- Job: hold a spring-loaded lever in a circuit breaker, and pass on so little force that a light trip bar can release it.
- Datum: its 2.5 mm pivot pin, latch closed; x right, z up.
- Lever nose: 1.52 mm thick, corners rounded 0.4 mm, comes in at 195° and ends 3.3 mm from the pin's centre. It pushes upward with up to 69 N. On reset it enters from above and must turn the latch closed.
- Trip bar: a steel edge at x -1, its top at z -7.5, blocks the latch's lower end. It drops away to release; about 1 mm of bite is wanted.
- Released, the latch turns 38° clockwise, to a 2.5 mm stop pin at (-1.4, 6.5).
- A torsion spring of 0.4 mm wire, mean radius 2.4, sits round the pivot; one leg presses the latch open.
- Greased, 10,000 operations, 200,000 a year.

The latch is a force reducer, so its levers come first. The mouth's upper face slopes, and the push of the nose's rounded corner passes only 2.9 mm from the pivot. The tail bears 8 mm below it. The trip bar therefore holds 69 x 2.9 / 8 = 25 N.

The tail ends at z -8.5, which gives 0.95 mm of bite on the edge. The mouth's lower lip is what the nose strikes on reset, turning the latch back until the tail is caught.

An upper arm meets the stop pin after 38°, leaving the mouth open for the nose. The tail's flank is straight and lies 2.2 mm off the pivot's centre, to suit the spring's leg. The leg runs down beside the latch, and its end, bent across the flank 5.6 mm down, bears on it.

The nose and the steel edge slide on its edges at every trip, so it is blanked from 1.52 mm 16MnCr5, case hardened and zinc plated. The bore is 2.6 mm for the 2.5 mm pin.

The model, in OpenSCAD:

```openscad
// Latch.

$fn = 96;

PLATE_T = 1.52;
CRADLE_AT = [-6, 33.8];
LATCH_AT = [26, 42.5];
LATCH_OPEN = -38;
PIN = 2.5;
PLAY = 0.1;
LATCH_STOP_LEAN = 12;
LATCH_TAIL = [-1, -8.5];
LATCH_FLANK = -12;
LATCH_COIL = 2.4;
LATCH_WIRE = 0.4;
eps = 0.01;

function turned(point, angle) = [
    point.x * cos(angle) - point.y * sin(angle),
    point.x * sin(angle) + point.y * cos(angle)
];

function heading(start, end) = atan2(end.y - start.y, end.x - start.x);

LATCH_LINE = heading(CRADLE_AT, LATCH_AT);

// A polygon with rounded corners.
module outline(corners, r) {
    offset(r = -r) offset(delta = r)
        offset(r = r) offset(delta = -r)
            polygon(corners);
}

back = [for (p = [[2.5, 1], [1.6, 4.4], [-PIN / 2, 5.1], [-PIN / 2, 7.3], [-3, 7.3]])
    turned(p, LATCH_STOP_LEAN - LATCH_OPEN)];
mouth = [for (p = [[-4.8, 1.2], [-2.5, 2.25], [-1.5, -1.7], [-4.3, -1.8], [-4.4, -3.6]])
    turned(p, LATCH_LINE)];
flank = [for (z = [-8, 0]) turned([LATCH_COIL - LATCH_WIRE / 2, z], LATCH_FLANK)];

module latch() {
    rotate([90, 0, 0])
        difference() {
            linear_extrude(PLATE_T, center = true) {
                outline(concat(back, mouth, [LATCH_TAIL + [0, 2.3], LATCH_TAIL], flank), r = 0.3);
                circle(2.9);
            }
            cylinder(h = PLATE_T + 2 * eps, r = (PIN + PLAY) / 2, center = true);
        }
}

latch();
```
